- Carries the roller of a tube bender under its arm, steered by an adjusting screw. Datum: the roller's axis and the tube plane (z = 0); +x points away from the pivot.
- Roller: 44 mm across, 29.6 mm long, centred on z = 0, free to turn.
- Pin, from above: 17.92 mm down to a shoulder at z = −15, then a pilot of 13.92 mm by 7.5 mm, then M12 with washer and nut.
- Arm: flat underside at z = +29, along which the piece slides.
- Screw: plain spigot of 11.95 mm by 14 mm, along x at z = 0, with a flat for an M6 set screw from below. Its end delivers the thrust.
- Room: 22 mm towards the pivot, 56 mm away from it.
- Loads: 7.5 kN along +x, 2.9 kN sideways.
- 3,000 wanted yearly, for oily benches.

Two cheeks, a back and a boss in one piece point to a casting. I use ductile iron, parted on the upright middle plane, and mill the gap, the top and the bottom. Black finish suits a part that slides.

The gap is 30 mm, which leaves the roller 0.4 mm of end play. It is 29 mm deep behind the axis, 7 mm clear of the roller's rim. The top stays 0.3 mm below the arm.

The upper cheek, 13.7 mm thick, is bored 18 mm for the pin's body. The lower one is 8 mm thick and bored 14 mm, so the pin's shoulder lands on it and the nut clamps that cheek alone. The gap cannot be squeezed on the roller.

The 28 mm boss ends at 51.5 mm. Its socket is 14 mm deep, so the spigot bottoms on a floor with 8.5 mm of iron behind it, and the set screw only keeps the screw from turning or pulling out. The body is 43 mm wide, with the nose bevelled by 11 mm and kept 15 mm from the axis.

CAD program (CadQuery, mm):

```python
"""Yoke."""

import cadquery as cq

ARM_DRAFT = 1
CAST_FILLET = 3
STOCK = 2  # on cast faces that are machined
CHAMFER = 0.8
SET_SCREW_D = 6
ARM_UNDER = 29
YOKE_W, YOKE_NOSE, YOKE_BEVEL, YOKE_GAP, YOKE_THROAT, YOKE_BACK, YOKE_ROOT = 43, 15, 11, 30, 29, 39, 1
YOKE_TOP, YOKE_BOTTOM, YOKE_BOSS_D, YOKE_BOSS_END = ARM_UNDER - 0.3, -23, 28, 51.5
PIN_D = 18
PILOT_D = 14
SPIGOT_D = 12
SPIGOT_L = 14
SPIGOT_SET_AT = 6


def yoke_casting():
    """Parted on its middle plane, XZ."""
    top, bottom = YOKE_TOP + STOCK, YOKE_BOTTOM - STOCK
    body = (
        cq.Workplane("XZ")
        .moveTo(-YOKE_NOSE, bottom)
        .rect(YOKE_NOSE + YOKE_BACK, top - bottom, centered=False)
        .extrude(YOKE_W / 2, both=True, taper=ARM_DRAFT)
        .faces("|Y").edges("<X").chamfer(YOKE_BEVEL)
    )
    boss = (
        cq.Workplane("YZ", origin=(YOKE_THROAT, 0, 0))
        .circle(YOKE_BOSS_D / 2)
        .extrude(YOKE_BOSS_END + STOCK - YOKE_THROAT)
    )
    # the root of the boss, on the drafted back
    r = YOKE_BOSS_D / 2 + 2
    root = cq.selectors.BoxSelector((YOKE_BACK - 1, -r, -r), (YOKE_BACK + 1, r, r), boundingbox=True)
    return body.union(boss).edges(root).fillet(CAST_FILLET)


machined = cq.Workplane("XY", origin=(-YOKE_BOSS_END, 0, YOKE_BOTTOM)).box(
    2 * YOKE_BOSS_END, 2 * YOKE_W, YOKE_TOP - YOKE_BOTTOM, centered=(False, True, False)
)
throat = cq.Workplane("XY").box(2 * YOKE_THROAT, 2 * YOKE_W, YOKE_GAP).edges("|Y").fillet(YOKE_ROOT)
pin_hole = cq.Workplane("XY").circle(PIN_D / 2).extrude(YOKE_TOP)
pilot_hole = cq.Workplane("XY").circle(PILOT_D / 2).extrude(YOKE_BOTTOM)
set_screw_hole = (
    cq.Workplane("XY", origin=(YOKE_BOSS_END - SPIGOT_SET_AT, 0, 0))
    .circle(SET_SCREW_D / 2)
    .extrude(-YOKE_W)
)

result = (
    yoke_casting()
    .intersect(machined)
    .cut(throat)
    .cut(pin_hole)
    .cut(pilot_hole)
    .faces(">X").workplane(origin=(0, 0, 0))
    .cskHole(SPIGOT_D, SPIGOT_D + CHAMFER, 90, SPIGOT_L)
    .cut(set_screw_hole)
)
```
